The electrician reaches the vehicle's fuses through an opening 440 mm wide and 329 mm high in its front. Please design the leaf that closes it, flush with the frame and free to swing 180 degrees.

Datum: the opening's lower right corner, seen from the front.
- Two bought hinges sit on the right edge, centred 67 and 266 mm up. Each grips the leaf with two M6 countersunk screws, 25 mm apart and 15 mm in from that edge. The pivot is 7 mm in front of the face.
- A 20 N magnet waits 208 mm in and 305 mm up. Its steel striker is held by one M3 screw from the front.
- The bought recessed pull snaps into a cut-out of 33 x 86 mm; place it where it suits.

Indoor use, opened by hand a few times a month. 30 a year.

A flat sheet of this size would flap, so the leaf is a shallow pan: 1.9 mm 5052, laser-cut, with 14 mm returns folded on all four sides. The folds stop short of the corners, which stay open and need no welding. Powder coating follows.

It is 437 x 325.5 mm, with 1.5 mm of gap at the sides and top and 2 mm below. With the pivot 7 mm in front, the return beside the hinges swings away from the frame. The one on the free edge comes 0.5 mm nearer to it as the leaf opens, and still clears it by 1 mm.

M6 threads would find barely two turns in this sheet. The four hinge holes are therefore 8.7 mm, for pressed-in nuts. The striker's hole is 3.4 mm.

The pull sits at mid-height, 385 mm from the hinge edge. There a hand needs 20 x 208 / 385 = 11 N to break the magnet's hold, about half of what it would need beside the magnet.

The part in FreeCAD (millimetres):

```python
"""Door. x = 0 is the opening's middle, y = 0 the leaf's outer face (y runs inward) and z = 0 the floor; the brief's datum is at x = 220, z = 241."""

import FreeCAD as App
import Part
from FreeCAD import Vector

PANEL_T = 1.9
CLEAR = {3: 3.4, 4: 4.5, 5: 5.5, 6: 6.6, 8: 9}  # clearance holes by thread
CLINCH = {3: (4.2, 6.3, 1.5), 4: (5.4, 7.9, 2), 6: (8.7, 11, 4)}  # self-clinching nuts: shank, body, height
WIDTH = 560
FRAME_Z1 = 600
PROFILE = 30
OUT_X = WIDTH / 2
IN_X = OUT_X - PROFILE
OPEN_X = IN_X - PROFILE
OPEN_Z1 = FRAME_Z1 - PROFILE
PANEL_GAP = 1
LOWER_TOP, DOOR_GAP, DOOR_RETURN = 242, 1.5, 14
DOOR_Z0, DOOR_Z1 = LOWER_TOP + PANEL_GAP, OPEN_Z1 - DOOR_GAP
HINGE_Z = (308, 507)
HINGE_PITCH = 25
PULL_AT = (-165, 406)
PULL_CUT = (33, 86)
CATCH_X = 12
CATCH_Z = 546
X, Y, Z = Vector(1, 0, 0), Vector(0, 1, 0), Vector(0, 0, 1)


def folded(points, t, r, length):
    """Folded sheet along z: one skin follows the points, and the metal lies to their left."""
    skin = [Vector(px, py, 0) for px, py in points]
    normals = [Z.cross(b - a).normalize() for a, b in zip(skin, skin[1:])]
    mitres = [normals[0], *((a + b) * (1 / (1 + a.dot(b))) for a, b in zip(normals, normals[1:])), normals[-1]]
    other = [p + m * t for p, m in zip(skin, mitres)]
    sheet = Part.Face(Part.makePolygon(skin + other[::-1] + skin[:1])).extrude(Z * length)
    for k in range(1, len(skin) - 1):
        inner, outer = (other[k], skin[k]) if normals[k - 1].cross(normals[k]).z > 0 else (skin[k], other[k])
        for corner, radius in ((outer, r + t), (inner, r)):
            middle = corner + Z * (length / 2)
            edges = [e for e in sheet.Edges if (e.CenterOfMass - middle).Length < 1e-4]
            sheet = sheet.makeFillet(radius, edges)
    return sheet


def fold(axis, start, end, points, t):
    """Folded sheet that runs along x (points are y, z) or z (x, y)."""
    way, turn = {"x": (X, App.Rotation(Vector(1, 1, 1), 120)), "z": (Z, App.Rotation())}[axis]
    sheet = folded(points, t, t, end - start)
    return sheet.transformed(App.Placement(way * start, turn).toMatrix())


def holes(points, d, depth):
    return [Part.makeCylinder(d / 2, depth, Vector(px, 0, pz), Y) for px, pz in points]


HINGE_ROWS = [z + s * HINGE_PITCH / 2 for z in HINGE_Z for s in (-1, 1)]

x, bend = OPEN_X - DOOR_GAP, 2 * PANEL_T
sides = fold("z", DOOR_Z0 + bend, DOOR_Z1 - bend, [(-x, DOOR_RETURN), (-x, 0), (x, 0), (x, DOOR_RETURN)], PANEL_T)
ends = fold("x", -x + bend, x - bend, [(DOOR_RETURN, DOOR_Z1), (0, DOOR_Z1), (0, DOOR_Z0), (DOOR_RETURN, DOOR_Z0)], PANEL_T)
part = sides.fuse(ends).removeSplitter()

pull = Part.makeBox(PULL_CUT[0], PANEL_T, PULL_CUT[1], Vector(PULL_AT[0] - PULL_CUT[0] / 2, 0, PULL_AT[1] - PULL_CUT[1] / 2))
pull = pull.makeFillet(3, [e for e in pull.Edges if e.BoundBox.YLength > PANEL_T / 2])

cuts = [pull]
cuts += holes([(OPEN_X - PROFILE / 2, z) for z in HINGE_ROWS], CLINCH[6][0], 3)
cuts += holes([(CATCH_X, CATCH_Z)], CLEAR[3], 3)

result = part.cut(cuts).removeSplitter()
Part.show(result)
```
